Please design the part that ties a stepper motor to a worm's bearing block, so that a short toothed belt can run between them. It sits inside a sealed camera head where some condensation occurs.

Datum: the worm's axis on the block's end face, x and y across it.

- Block: 36 mm square, four M4 threads at (±13.5, ±13.5). On the motor's side an ear 10 mm wide, centred on x = 0, reaches to y = -29. A bearing of 28 mm outside diameter lies flush with its face and pushes outward with up to 1.0 kN; only its outer ring may be touched. The 12 mm worm shaft comes through.
- Motor: 56.4 mm square, 0.7 kg, on the block's side, nominally at (6.3, -59.6). Pilot 38.1 mm, four M4 threads on a 47.14 mm square. The belt needs 1.5 mm of adjustment each way along the line of centres, and pulls with about 180 N.
- A light sheet-metal fork is held by two M3 screws at (-28, -23.5) and (-37, -23.5).

We need 3,000 a year.

Block and motor mate on one plane, so a flat plate does the job. I cut it by laser from 3 mm galvanised steel, whose zinc protects both faces from the condensation. The cut edges and the threads are bare and may rust a little, which doesn't weaken a 3 mm plate noticeably.

A 24 mm hole over the worm leaves 2 mm of plate on the bearing's outer ring and stays clear of the turning shaft. The plate thus retains the bearing, and the 1.0 kN goes into four M4 screws, 250 N each.

The motor's pilot runs in a slot 38.3 mm wide, and its screws run in slots 4.5 mm wide. All are lengthened by 3 mm along the line of centres, so the motor slides to tension the belt while the worm stays in mesh. At the inner end of the slots the motor still clears the block's ear by 0.9 mm.

The outline follows the block and the motor, with a tab at the side for the fork. Its two holes are tapped M3 straight into the plate, six turns of thread, so no nuts are needed.

The model, in build123d:

```python
"""Pan deck."""

import math
from build123d import *

CLEARANCE = {3: 3.4, 4: 4.5, 5: 5.5, 6: 6.6}
BELT_PITCH = 3
MOTOR_TEETH, PULLEY_TEETH, BELT_TEETH = 16, 24, 60
MODULE = 1.25
WORM_D = 25
WORM_TEETH = 60
WHEEL_FACE = 15
WORM_BLOCK = 36
WORM_CORNER = 13.5
PLATE = 3
TENSION = 1.5  # travel each way in the slots
MOTOR_SIDE = 56.4
MOTOR_HOLES = 47.14
MOTOR_PILOT = 38.1
PAN_MOTOR_WAY, TILT_MOTOR_WAY = -84, -6  # degrees about the worm's axis, from +x; this plate uses the first
PAN_BEARING = (45, 68, 12)
PAN_BEARINGS_Z = (144, 176)
PAN_RING = (76, 3.5, 1, 0.5)
FORK_SCREWS = [(-22, 224), (-13, 224)]
WORM_CENTRES = (WORM_TEETH * MODULE + WORM_D) / 2
CARTRIDGE_TOP = PAN_BEARINGS_Z[1] + PAN_BEARING[2]
PAN_WHEEL_Z = CARTRIDGE_TOP + sum(PAN_RING[1:])
PAN_WORM_Z = PAN_WHEEL_Z + WHEEL_FACE / 2


def polar(radius, degrees, centre=(0, 0)):
    return centre[0] + radius * math.cos(math.radians(degrees)), centre[1] + radius * math.sin(math.radians(degrees))


def pitch_r(teeth):
    return teeth * BELT_PITCH / (2 * math.pi)


def centres(small, large, belt):
    """The centre distance at which a belt of that many teeth is taut."""
    r, big, span = pitch_r(small), pitch_r(large), belt * BELT_PITCH / 3
    for _ in range(40):
        lean = math.asin((big - r) / span)
        span = (belt * BELT_PITCH - math.pi * (big + r) - 2 * lean * (big - r)) / (2 * math.cos(lean))
    return span


MOTOR_WAYS = [PAN_MOTOR_WAY, TILT_MOTOR_WAY]
PAN_MOTOR, TILT_MOTOR = [polar(centres(MOTOR_TEETH, PULLEY_TEETH, BELT_TEETH), way) for way in MOTOR_WAYS]
MOTOR_SCREWS = [(a * MOTOR_HOLES / 2, b * MOTOR_HOLES / 2) for a in (-1, 1) for b in (-1, 1)]
WORM_CORNERS = [(a * WORM_CORNER, b * WORM_CORNER) for a in (-1, 1) for b in (-1, 1)]
WORM_LIP = 24


def motor_plate(outline, motor, way):
    """Carries a NEMA 23 motor in slots along its belt, and closes the worm's front bearing in."""
    with BuildPart() as part:
        with BuildSketch() as plate:
            Polygon(*outline, align=None)
            fillet(plate.vertices(), 2)
            with Locations(motor):
                SlotCenterToCenter(2 * TENSION, MOTOR_PILOT + 0.2, rotation=way, mode=Mode.SUBTRACT)
                with Locations(MOTOR_SCREWS):
                    SlotCenterToCenter(2 * TENSION, CLEARANCE[4], rotation=way, mode=Mode.SUBTRACT)
            Circle(WORM_LIP / 2, mode=Mode.SUBTRACT)
            with Locations(WORM_CORNERS):
                Circle(CLEARANCE[4] / 2, mode=Mode.SUBTRACT)
        extrude(amount=PLATE)
    return part.part


FORK_HOLES = [(-WORM_CENTRES - x, PAN_WORM_Z - z) for x, z in FORK_SCREWS]


def pan_deck_blank():
    (mx, my), half, wide, (tab_x, tab_y) = PAN_MOTOR, WORM_BLOCK / 2, MOTOR_SIDE / 2 + 1, FORK_HOLES[1]
    tab = [(mx - wide, tab_y - 6), (tab_x - 5, tab_y - 6), (tab_x - 5, tab_y + 6), (-half, tab_y + 6)]
    return motor_plate([(half, half), (half, -half), (mx + wide, my + wide + 2), (mx + wide, my - wide - 1.5), (mx - wide, my - wide - 1.5), *tab, (-half, half)], PAN_MOTOR, PAN_MOTOR_WAY)


with BuildPart() as part:
    add(pan_deck_blank())
    with Locations(FORK_HOLES):  # M3 threads for the fork, drawn at their full diameter
        Hole(1.5)

result = part.part
```
